A springy guard hoop of 7 mm nylon rod ends in this piece, which sits on top of a robot's torso panel of 1.5 mm aluminium. Measured back from the rod's end, a drive close under the panel leaves no room for screw heads between 15 and 37 mm; the rod's axis runs 5 mm above the panel, parallel to it. The panel's front edge lies 1 mm behind the rod's end. A fall brings about 150 N of thrust along the rod, 90 N across it and 2 N m of bending in the upright plane. The workshop needs eight a year.

The thin panel is the weak partner here: 2 N m on a short block would bend it. The socket therefore gets a heel that reaches over the drive.

- The head is 10 by 10 mm and 25.5 mm long. A blind bore of 7.1 mm, 11 mm deep, takes the rod with room for glue, and its floor takes the thrust.
- Two M2.5 threads stand 4 and 12 mm behind that floor, 5.5 mm deep from below.
- The heel is 6 mm high and runs back to 45 mm. A third thread at 41 mm lies just past the drive. The front 12 mm of the head jut out past the panel's edge, so the bending now spreads over 44 mm of panel instead of 13.5 mm.

Bore and threads meet at right angles in a small block, so it is milled from 6061, then drilled and tapped. The bore's mouth has a 0.3 mm chamfer to lead the rod in.

The part in CadQuery (millimetres):

```python
"""Upper hoop socket. A head that holds the rod, with a long heel, so that the hoop's moment doesn't bend the top panel."""

import cadquery as cq

M25 = 2.5
EDGE_BREAK = 0.3  # chamfer of the bore's mouth
HOOP_D = 7
CUP_W, CUP_DEPTH, CUP_TAIL, CUP_PLAY = 10, 11, 14.5, 0.1  # the socket of each end
CUP_SCREWS, CUP_TAP = (4, 12), 5.5  # behind the end of the hoop
HEEL_SCREW, HEEL_END, HEEL_H = 41, 45, 6  # the upper sockets reach back over the shoulder servos


def make_hoop_socket():
    """The head, which stands on z = 0. The floor of its bore, at y = 0, takes the hoop's thrust."""
    bore_d = HOOP_D + CUP_PLAY
    screws = cq.Workplane("XY").pushPoints([(0, y) for y in CUP_SCREWS]).circle(M25 / 2).extrude(CUP_TAP)
    return (
        cq.Workplane("XY")
        .box(CUP_W, CUP_DEPTH + CUP_TAIL, CUP_W, centered=(True, False, False))
        .translate((0, -CUP_DEPTH, 0))
        .edges("|Z")
        .fillet(1)
        .faces("<Y")
        .workplane(centerOption="CenterOfBoundBox")
        .cskHole(bore_d, bore_d + 2 * EDGE_BREAK, 90, depth=CUP_DEPTH)
        .cut(screws)
    )


heel = (
    cq.Workplane("XY")
    .box(CUP_W, HEEL_END - CUP_TAIL + 1, HEEL_H, centered=(True, False, False))
    .translate((0, CUP_TAIL - 1, 0))
    .edges("|Z and >Y")
    .fillet(1)
    .cut(cq.Workplane("XY").center(0, HEEL_SCREW).circle(M25 / 2).extrude(HEEL_H))
)

result = make_hoop_socket().union(heel)
```
